On top of a robot's mast sits a camera that watches the ground ahead. Design its hood, which also fixes it to the mast. Twelve a year, in view, out in sun and rain.

The mast is a tube of 30 mm outside diameter, and its cable comes up through the middle. Take the mast's axis as datum, with heights from the hood's lower rim.

The camera is 29 mm square and 108 mm long with lens and plug. It looks down and 20° forward; the front of its lens is 80 mm ahead of the axis and 10 mm up. It comes already mounted on a floor plate that closes the hood from below, except round the mast: the plate ends in a straight edge 22 mm ahead of the axis. Three 2.9 mm tapping screws hold the plate: two 27 mm ahead and 17 to each side, one 119 mm ahead on the centreline.

Wind pushes sideways with 12 N. The head must be turned to aim it, then hold its aim.

The hood needs a closed, rounded shape with a clamp and screw bosses inside. At twelve a year no mould pays, so it is laser sintered in PA12 and painted against the sun.

The shell is a stack of ovals, 68 mm wide and 156 long at most, with a 3 mm wall. It is 141 mm high, which leaves room for the tilted camera and its plug.

A sleeve 42 mm outside takes the mast to a depth of 118 mm. That length, nearly four mast diameters, keeps the head from rocking in the wind. The bore is 30.2 mm, and a 1.5 mm slit at the back lets two M4 screws, 98 mm apart, close it. Slackened, the head turns for aiming.

A 22 mm hole above the socket lets the cable through into the hood, and the mast's end stops against the ledge around it. Three bosses with 2.3 mm holes take the tapping screws.

The model, in build123d:

```python
"""Camera head. The origin is on the mast's axis at the sleeve's lower end, 45 mm below the hood's rim; +y is ahead and +z is up."""

from functools import cache
from build123d import *

CLEAR = {3: 3.4, 4: 4.5, 5: 5.5, 6: 6.6, 8: 9, 10: 11}  # ISO 273 medium
MAST_D = 30
HEAD_SOCKET = 118
HEAD_SLEEVE_D = 42
HEAD_ROWS = [(45, -14, 128, 29), (75, -23, 130, 33), (112, -26, 116, 34), (145, -23, 88, 31), (170, -13, 56, 22), (182, 0, 34, 11), (186, 10, 22, 4)]  # height, rear, front, half width
HEAD_ROOM = [(44, -11, 125, 26), (75, -20, 127, 30), (111, -23, 113, 31), (143, -20, 85, 28), (167, -10, 54, 19), (179, 3, 31, 8)]
HEAD_CLAMPS, HEAD_CLAMP_W, HEAD_CLAMP_Y = (12, 110), 24, -29
CARRIER_SCREWS = [(-17, 27), (17, 27), (0, 119)]
LOW = (Align.CENTER, Align.CENTER, Align.MIN)


def oval(z, rear, front, half):
    with BuildSketch(Plane((0, (rear + front) / 2, z), x_dir=(0, 1, 0))) as sketch:
        Ellipse((front - rear) / 2, half)
    return sketch.sketch


HOOD_LOW = HEAD_ROWS[0][0]


@cache
def make_camera_head():
    with BuildPart() as head:
        loft([oval(*row) for row in HEAD_ROWS])
        loft([oval(*row) for row in HEAD_ROOM], mode=Mode.SUBTRACT)
        Cylinder(HEAD_SLEEVE_D / 2, HEAD_SOCKET + 4, align=LOW)
        with Locations(*[(0, -19, z) for z in HEAD_CLAMPS]):  # clamp lugs
            Box(HEAD_CLAMP_W, 34, 16)
        for x, y in CARRIER_SCREWS:
            with Locations((x * 1.1, y, HOOD_LOW)):
                Box(11, 14, 12, align=LOW)
            with Locations((x, y, HOOD_LOW)):
                Cylinder(1.15, 10, align=LOW, mode=Mode.SUBTRACT)
        Cylinder(MAST_D / 2 + 0.1, HEAD_SOCKET, align=LOW, mode=Mode.SUBTRACT)
        Cone(MAST_D / 2 + 1, MAST_D / 2, 1, align=LOW, mode=Mode.SUBTRACT)  # lead-in
        Cylinder(11, HEAD_SOCKET + 5, align=LOW, mode=Mode.SUBTRACT)
        Box(1.5, 50, HEAD_SOCKET + 4.5, align=(Align.CENTER, Align.MAX, Align.MIN), mode=Mode.SUBTRACT)
        with Locations(*[Plane((0, HEAD_CLAMP_Y - 1.5, z), z_dir=(1, 0, 0)) for z in HEAD_CLAMPS]):
            Cylinder(CLEAR[4] / 2, 50, mode=Mode.SUBTRACT)
    return head.part


result = make_camera_head()
```
